Oil boils violently at the bottom of a diffusion pump. Between the jet stack and the casing wall, something must turn the droplets back before they reach the foreline.

- Datum: the boiler's floor and axis.
- The floor is 164 mm across. Round it runs a gutter 5 mm deep, out to the casing's 180 mm bore.
- The jet stack is 146 mm across and is lowered in after this part.
- At work the oil in this ring stands about 35 mm above the floor.
- The foreline opening in the casing begins 58 mm above the floor.
- Condensed oil runs down the casing wall and must get back to the boiler. When the pump is drained, oil must also pass outward.
- Fitters lift the part out through the top by hand, for cleaning.
- Silicone oil up to 250 °C, in vacuum.
- We build 300 pumps a year, with one in each.

A loose cup without a floor does this job: it stands in the gutter on its own rim and lifts straight out. It is spun from 1 mm 304, which bears hot oil and vacuum uncoated. Spinning needs only a former, which suits 300 a year, and the corner has a 3 mm inside radius.

The roof's underside is 47 mm above the floor. That is 12 mm over the working oil, and the whole cup still ends 10 mm below the foreline opening. The roof reaches inward to a 150 mm hole, leaving 2 mm round the jet stack for vapour but little for droplets.

The wall is 172 mm across outside, so a 4 mm gap remains for oil running down the casing. Eight 8 mm holes near the foot let that oil in. They reach from 3 mm below the boiler's floor to 5 mm above it, so oil can cross the floor's edge in either direction.

Nothing centres the loose cup. Its 170 mm inside has 3 mm of play a side round the floor, which can put the roof 1 mm in the jet stack's way, so the fitter sets it central by eye before the stack goes in. After that it can still shift 2 mm, which leaves 0 to 4 mm round the stack and 2 to 6 mm at the casing.

Cutting leaves the edges of the 1 mm sheet sharp, and fitters lift the cup by them. So the rim, the roof's hole and the eight holes are deburred, with each edge broken by 0.2 mm on both faces. The model draws these edges square and carries the deburring as a note.

The model, in build123d:

```python
"""Splash baffle, on the boiler's axis; z = 0 is the roof's underside, 47 mm above the boiler's floor."""

from build123d import *

SPIN_R = 3  # corner radius of a spun piece, in thicknesses
JET_T = 1
JET_R = 73
SPLASH_H = 52
SPLASH = [(JET_R + 2, 0), (85, 0), (85, -SPLASH_H)]
SPLASH_HOLE, SPLASH_HOLES, SPLASH_HOLE_Z = 8, 8, 6


def spun(profile, wall):
    with BuildPart() as part:
        with BuildSketch(Plane.XZ):
            with BuildLine():
                FilletPolyline(*profile, radius=SPIN_R * wall)
                offset(amount=wall, side=Side.RIGHT if profile[-1][1] > profile[0][1] else Side.LEFT)
            make_face()
        revolve()
    return part.part


profile = SPLASH
d = SPLASH_HOLE
count = SPLASH_HOLES
z = SPLASH_HOLE_Z

r, foot = profile[-1]
with BuildPart() as part:
    add(spun(profile, JET_T))
    with Locations((0, 0, foot + z)), PolarLocations(r, count):
        Cylinder(d / 2, 4 * JET_T, rotation=(0, 90, 0), mode=Mode.SUBTRACT)

# Cut edges are drawn square: deburr them all, 0.2 mm on both faces, as fitters lift the cup by them.
result = part.part
```
